Under a 250 kg machine, each of four stations carries two castors and one levelling foot. This part joins them to the frame.

- Datum: midway between the castors, x along the machine, y toward its middle.
- Castors at x = ±118, each with four M8 screws from below on a 61.5 × 51.5 mm pattern and a top plate of 77 × 67 mm. Each carries up to 75 kg.
- The levelling foot's M16 stud passes upward at x = 0, y = −17, with a nut on each side. It pushes up with as much as 3 kN.
- Above are two frame bars, 50 mm wide, centred at x = ±118 and running along y over the whole part.
- The screws must pass beside the bars.
- 400 a year, indoors, on damp-mopped floors.

The foot pushes up midway between two bars that are 236 − 50 = 186 mm apart, so bending sets the thickness. Taken as simply supported, 3 kN gives 3,000 × 0.186 / 4 = 140 N m. At the stud hole 67 mm of width remain; with 15 mm plate that means 56 MPa in S235.

The same 15 mm gives the castors' M8 threads nearly two diameters of depth, so no nuts are needed above. The threads clear the bars' sides by almost 2 mm.

The plate is laser-cut, 320 × 84 mm with 8 mm corners, just larger than the castors' top plates. A 17 mm hole lets the stud through with play. The edges are broken for the paint. The threads are cut after welding to the bars, and the plate is powder coated with the frame.

The model, in FreeCAD:

```python
"""Castor bearer."""

import FreeCAD as App
import Part
from FreeCAD import Vector

PLATE_T = 15
FOOT_CORNER_R = 8
STATION_HALF = 118
INNER_Y = 88
LEVELLER_Y = 105
CASTOR_PLATE = (2 * STATION_HALF + 84, 84)
CASTOR_HOLES = (61.5, 51.5)


def grid(x, y):
    return [(a * x / 2, b * y / 2) for a in (-1, 1) for b in (-1, 1)]


def shifted(points, x, y):
    return [(a + x, b + y) for a, b in points]


def bores(points, d, depth):
    return [Part.makeCylinder(d / 2, depth, Vector(x, y, 0)) for x, y in points]


def plate(size, t, r):
    x, y = size
    blank = Part.makeBox(x, y, t, Vector(-x / 2, -y / 2, 0))
    corners = [e for e in blank.Edges if e.BoundBox.ZLength > t / 2]
    return blank.makeFillet(r, corners)


CASTOR_SCREWS = grid(*CASTOR_HOLES)

bearer = plate(CASTOR_PLATE, PLATE_T, FOOT_CORNER_R)
holes = []
for side in (-1, 1):
    holes += bores(shifted(CASTOR_SCREWS, side * STATION_HALF, 0), 8, PLATE_T)
holes += bores([(0, INNER_Y - LEVELLER_Y)], 17, PLATE_T)

result = bearer.cut(holes)
Part.show(result)
```
